Eight pivot pins on each excavator grab must be kept from turning and from working out. Each gets a retaining piece welded to its outer end; design that piece, the same for every pin.

From the pin's axis and shoulder:
- Pin neck: 30 mm diameter, 10 mm long, beyond a shoulder of 34.8 or 44.8 mm. It is 42CrMo4 steel, left soft for welding.
- Fixed post: 30 mm diameter, 65 mm from the axis, its top 10.8 mm above the shoulder.
- A 50 mm washer is bolted on top of the post. That bolt must carry no turning force.

A dry pin can drag with 260 N m. Posts may be slightly out of place after welding. People handle the pins by this piece, often in gloves. 960 a year.

The post should take the turning force, so the piece is a flat link with a hole over each: 30.4 mm for the neck and 34 mm for the post. The larger hole gives 2 mm all round for posts that have moved in welding. Even pushed fully to one side, the 50 mm washer still overlaps the plate by 6 mm.

At 10 mm thick it matches the neck and stays 0.8 mm below the post's top. The washer then clamps the post, not the link, and the bolt sees no turning force.

Drag of 260 N m becomes 4 kN at 65 mm. Across the neck's hole the 58 mm wide link sees at most about 54 MPa.

The ends are rounded to 29 and 28 mm radius and joined by straight edges, so nothing sharp is left to snag. It is laser cut from S355, and tumbled to take off the burrs. S355 welds readily, but the neck's 42CrMo4 can crack beside a weld made cold, so the joint is preheated to about 250 °C and left to cool slowly.

CAD program (build123d, mm):

```python
"""Pin flag."""

from math import acos, atan2, degrees
from build123d import *

SLIP = 0.4
PIN_NECK_D = 30
FLAG_W, FLAG_TAIL_W, FLAG_T, FLAG_REACH = 58, 56, 10, 65
FLAG_HOLE = 34


def polar(centre, radius, angle):
    return Vector(centre) + Vector(radius, 0).rotate(Axis.Z, angle)


def bearing(start, end):
    way = Vector(end) - Vector(start)
    return degrees(atan2(way.Y, way.X))


def apart(a, b):
    return (Vector(b) - Vector(a)).length


def outline(*rounds):
    """A plate's outline, anticlockwise, as a belt round circles (centre, radius). Radius 0 is a corner, a negative one a hollow."""
    runs = []
    for (a, ra), (b, rb) in zip(rounds, rounds[1:] + rounds[:1]):
        normal = bearing(a, b) - degrees(acos(round((ra - rb) / apart(a, b), 12)))
        runs.append((polar(a, ra, normal), polar(b, rb, normal), normal))
    with BuildSketch() as sketch:
        with BuildLine():
            for (centre, radius), (_, arrive, before), (leave, onward, after) in zip(rounds, runs[-1:] + runs, runs):
                if radius:
                    sweep_angle = (after - before) % (360 if radius > 0 else -360)
                    ThreePointArc(arrive, polar(centre, radius, before + sweep_angle / 2), leave)
                if apart(leave, onward) > 0.001:
                    Line(leave, onward)
        make_face()
    return sketch.sketch


def plate(shape, thickness, *holes):
    """A cut plate with holes (centre, diameter)."""
    with BuildPart() as part:
        with BuildSketch():
            add(shape)
            for centre, diameter in holes:
                with Locations(centre):
                    Circle(diameter / 2, mode=Mode.SUBTRACT)
        extrude(amount=thickness)
    return part.part


eye, tail = (0, 0), (FLAG_REACH, 0)

result = plate(outline((eye, FLAG_W / 2), (tail, FLAG_TAIL_W / 2)), FLAG_T, (eye, PIN_NECK_D + SLIP), (tail, FLAG_HOLE))
```
